At the top of a freezer door's console, a heated breathing tube comes through the door and stands 8 mm proud. It has a 14 mm bore and lets air in after the door shuts. It needs a cover that keeps hands and splashes off without stopping the air. The cover below it is 340 mm wide and arched to 54 mm at a 500 mm radius, and the two should read as one body; 178 mm of length is left. A steel bracket inside, 333 mm across, takes a screw from each side, 30 mm above the cover's centre and 11 mm off the door. Heater leads arrive from below, through a notch 20 mm wide and 16 mm high in the middle of the lower cover's top wall, which leans 1° away from the seam. We need 3,000 a year.

The cover carries no load beyond a knock, so its outline follows the body below: 340 mm wide, 54 mm high at the middle, with the same 500 mm arch. I mould it in ABS, which takes the curve, the colour and the wall in one shot.

The wall is 3 mm throughout, with 1° of draft on the sides. The inside corners are rounded, so the plastic flows evenly and the corners do not crack. The front is left plain, with no opening above the tube for splashes to enter.

Air and leads share one notch in the lower edge, 20 mm wide and 16 mm high. That is more area than the tube's 14 mm bore, even with two wires in it. The cover is 0.8 mm shorter than its space, and the seam lets room air reach the notch. It is 0.8 mm wide at the door and, as the walls on both sides of it lean 1°, 1.36 mm at the notch's top. Round the notch's edge that seam passes only about 2 × 16 × 1.08 + 17 × 1.36 = 58 mm², against 154 mm² in the tube's bore, so how fast the pressure levels out is to be tested.

Two 4.5 mm holes in the sides take the screws. They are drilled after moulding, so the tool opens straight, without slides.

The part in build123d (millimetres):

```python
"""Hood. The origin is on the door's face at the cover's centre; x points right, y up and z out of the door."""

from build123d import *

GAP = 20
DOOR_T = 105
FRONT = -GAP - DOOR_T
DRAFT = 1.5
CONSOLE_X, CONSOLE_Z, CONSOLE_W, TIERS = -290, 1267, 340, (208, 170, 178)
CROWN = 54
CROWN_R = 500
SHELL_T = 3
SEAM = 0.8
ROOT_R, SHUT_OFF = SHELL_T / 2, 5  # inside corners; lean of the faces where cavity and core meet
CRADLE_Y = (-20, 30)
SIDE_SCREW_Z = 11
RIGHT = (1, 0, 0)
LEFT = (-1, 0, 0)
BACK = (0, 1, 0)
FORE = (0, -1, 0)
UP = (0, 0, 1)
CUT = Mode.SUBTRACT


def at(x, y, z, way=UP, across=None):
    """A place whose z points along way and whose x points along across."""
    return Plane((x, y, z), across or (BACK if way[0] else RIGHT), way).location


BEZEL, PANEL, HOOD = [at(CONSOLE_X, FRONT, CONSOLE_Z + sum(TIERS[:k]) + h / 2, FORE) for k, h in enumerate(TIERS)]
CRADLES = [place * Pos(0, y) for place, y in zip((PANEL, HOOD), CRADLE_Y)]
CONSOLE_SCREWS = [place * at(way[0] * (CONSOLE_W / 2 - 0.15), 0, SIDE_SCREW_Z, way) for place in CRADLES for way in (LEFT, RIGHT)]


def drafted(sketch, height, mode=Mode.ADD, draft=DRAFT):
    """Extrudes along z, narrowing as it goes."""
    for face in sketch.faces():
        extrude(face if face.normal_at().Z * height > 0 else -face, abs(height), taper=draft, mode=mode)


def pad(w, h, r, z0, z1, centre=(0, 0), mode=Mode.ADD, draft=DRAFT):
    """A rounded rectangle, w by h at z0, narrowing toward z1."""
    with BuildSketch(Plane.XY.offset(z0)) as root:
        with Locations(centre):
            RectangleRounded(w, h, r)
    drafted(root.sketch, z1 - z0, mode, draft)


def holes(place, spots, d, reach=7):
    """Holes in the piece that stands at place, for the fasteners at spots."""
    with Locations([place.inverse() * spot for spot in spots]):
        Cylinder(d / 2, 2 * reach, mode=CUT)


def crown(inset=0):
    with Locations((0, 0, CROWN - CROWN_R)):
        Cylinder(CROWN_R - inset, 2 * TIERS[0], rotation=(90, 0, 0), mode=Mode.INTERSECT)


def ceiling(room):
    return room.faces().filter_by(GeomType.CYLINDER).sort_by(SortBy.AREA)[-1]


def crowned(w, h, r, z0, centre=(0, 0), inset=0, recess=None):
    """A body under the console's crown; with an inset, the room inside it, which keeps clear of the recess and has round corners."""
    with BuildPart() as p:
        pad(w - 2 * inset, h - 2 * inset, max(r - inset, 2.5), z0, CROWN + 1, centre, draft=1)
        crown(inset)
        if recess:
            rw, rh, rr, floor, y, back_r = recess
            pad(rw + 2 * inset, rh + 2 * inset, rr + inset, floor - inset, CROWN + 1, (0, y), CUT, -1)
            fillet(p.faces().filter_by(Plane.XY).sort_by(Axis.Z)[-1].edges(), back_r if inset else ROOT_R)
        if inset:
            fillet(ceiling(p).outer_wire().edges(), inset / 2)
        if inset and recess:
            fillet(ceiling(p).inner_wires().edges(), inset / 3)  # more would sink the face round the recess
    return p.part


def tier(height, recess=None):
    add(crowned(CONSOLE_W, height - SEAM, 3, 0, recess=recess))
    add(crowned(CONSOLE_W, height - SEAM, 3, 0, inset=SHELL_T, recess=recess), mode=CUT)


def wire_notch(y):
    with BuildPart() as p:
        pad(20, 20, 4, 0, 16, (0, y), draft=SHUT_OFF)
        fillet(p.edges().group_by(Axis.Z)[-1], ROOT_R)
    return p.part


as_moulded = False

with BuildPart() as p:
    tier(TIERS[2])
    add(wire_notch(-TIERS[2] / 2), mode=CUT)
    if not as_moulded:
        holes(HOOD, CONSOLE_SCREWS[2:], 4.5)

result = p.part
```
